Each rope of a flying camera dolly ends on a drum held between two side plates, which pull on a pin. This is the side plate; eighty are needed a year.

Datum: the pin's centre, x along the taut rope, whose line passes through the pin.
- Pin: 8 mm shoulder screw at (0, 0). Its shoulder is 30 mm long and spans the drum's width of 24 mm and both plates, which leaves 3 mm for each plate at the eye. The knuckle on the pin swivels freely about an axis 24 mm behind it, square to the pin.
- Drum: centre at (103, 36), 68 mm diameter. On each side it has a spigot of 53.95 mm, 2.5 mm long, and six M3 threads on a 61 mm circle, the first along x.
- Rope tail clamp: a 22 × 22 mm jaw centred at (143, 72), drawn up by four M4 screws spaced 12 mm along x and 13 mm across.
- Load: 1.2 kN rope pull on two plates, 27 mm apart between their middles. The rope leaves the drum 9 mm off centre, so one plate takes up to five sixths. They must hold ten times that.
- Room: 5 mm outward from the drum's side face, screw heads apart.
- Outdoors, in rain, with frequent swinging.

Ten times the pull puts up to 10 kN on the plate nearer the rope. I choose 7075-T6, 3 mm thick and milled, because the pin hole needs a close fit of 8.03 mm. Bare 7075 corrodes in rain, so the plate is anodised.

The eye has a 10 mm radius, which leaves 12 × 3 = 36 mm² beside the pin: about 280 MPa in tension and 420 MPa in bearing. From there the arm widens into a ring of 80 mm diameter round the drum. The arm's middle drifts off the rope's line as it rises. At the last of its five 5 mm holes the offset is 6 mm, and pull and bending in the plate's plane add up to about 365 MPa, against a yield of about 500. Sideways bending comes on top, so the link needs a proof load.

The 54 mm bore sits on the drum's spigot, so the plate is located by the spigot and not by the M3 screws. A 22 mm square tab carries the tail clamp. The inner corners where arm and tab meet the ring have 4.5 mm fillets.

A sharp edge on the ring would chafe the rope. The rope leaves the drum 9 mm off centre and 127 mm from the swivel's axis, so its pull turns the link by about 4°. Over the 17 mm from the drum to the ring's edge the rope then runs 1.2 mm sideways, but only 1 mm is free between it and the nearer plate. So both edges are rounded to 1 mm over 80° of the ring's lower quarter on the rope's side, and polished before anodising. The rope can lean there without being cut, and all plates stay alike.

The model, in CadQuery:

```python
"""Link plate."""

import math
import cadquery as cq

CLEAR = {2.5: 2.9, 3: 3.4, 4: 4.5, 5: 5.5, 6: 6.6}  # ISO 273
PIN_HOLE = 8.03
ROPE = 4
LINK_T, LINK_EYE, LINK_L, RING_R = 3, 10, 103, 40
DRUM_D = 68
DRUM_SPIGOT = 54
DRUM_PCD = 61
RING_UP = (DRUM_D + ROPE) / 2  # the rope's line passes through the pin
LINK_HOLES = (22, 32, 42, 52, 62)
EDGE_R, EDGE_FROM, EDGE_ARC = 1, -85, 80  # the ring's rounded edges, where the rope leans; polished before anodising
GRIP_X, GRIP_L, GRIP_H, GRIP_SCREW_X, GRIP_SCREW_Z = 143, 22, 22, 6, 6.5


def make_link_plate():
    eye = cq.Workplane("XY").circle(LINK_EYE).extrude(LINK_T / 2, both=True)
    arm = (
        cq.Workplane("XY")
        .polyline([(0, -LINK_EYE), (LINK_L, RING_UP - RING_R), (LINK_L, RING_UP - 12), (0, LINK_EYE)])
        .close()
        .extrude(LINK_T / 2, both=True)
    )
    ring = cq.Workplane("XY").center(LINK_L, RING_UP).circle(RING_R).extrude(LINK_T / 2, both=True)
    grip = (
        cq.Workplane("XY")
        .box(GRIP_L, GRIP_H, LINK_T)
        .edges("|Z")
        .fillet(3)
        .translate((GRIP_X, 2 * RING_UP, 0))
    )
    low, high, shoulder = 2 * RING_UP - GRIP_H / 2, 2 * RING_UP + GRIP_H / 2, math.radians(100)
    neck = (
        cq.Workplane("XY")
        .polyline([
            (LINK_L, low),
            (GRIP_X, low),
            (GRIP_X, high),
            (GRIP_X - GRIP_L / 2 + 3, high),
            (LINK_L + RING_R * math.cos(shoulder), RING_UP + RING_R * math.sin(shoulder)),
        ])
        .close()
        .extrude(LINK_T / 2, both=True)
    )
    plate = eye.union(arm).union(ring).union(grip).union(neck)
    plate = plate.edges(
        cq.selectors.NearestToPointSelector((67, 19, 0)) + cq.selectors.NearestToPointSelector((134, 61, 0))
    ).fillet(4.5)

    # both edges, so that all plates are alike
    start = math.radians(EDGE_FROM)
    edge_plane = cq.Plane(
        origin=(LINK_L, RING_UP, 0),
        xDir=(math.cos(start), math.sin(start), 0),
        normal=(math.sin(start), -math.cos(start), 0),
    )
    middle = EDGE_R * math.sqrt(0.5)
    rounding = (
        cq.Workplane(edge_plane)
        .moveTo(RING_R - EDGE_R, LINK_T / 2)
        .lineTo(RING_R, LINK_T / 2)
        .lineTo(RING_R, LINK_T / 2 - EDGE_R)
        .threePointArc(
            (RING_R - EDGE_R + middle, LINK_T / 2 - EDGE_R + middle),
            (RING_R - EDGE_R, LINK_T / 2),
        )
        .close()
        .revolve(EDGE_ARC, (0, 0), (0, 1))
    )
    plate = plate.cut(rounding).cut(rounding.mirror("XY"))

    return (
        plate.faces(">Z")
        .workplane(origin=(0, 0, LINK_T / 2))
        .pushPoints([(0, 0)])
        .hole(PIN_HOLE)
        .pushPoints([(x, x * 0.1) for x in LINK_HOLES])
        .hole(5)
        .center(LINK_L, RING_UP)
        .hole(DRUM_SPIGOT)
        .polarArray(DRUM_PCD / 2, 0, 360, 6)
        .hole(CLEAR[3])
        .center(GRIP_X - LINK_L, RING_UP)
        .rarray(2 * GRIP_SCREW_X, 2 * GRIP_SCREW_Z, 2, 2)
        .hole(CLEAR[4])
    )


result = make_link_plate()
```
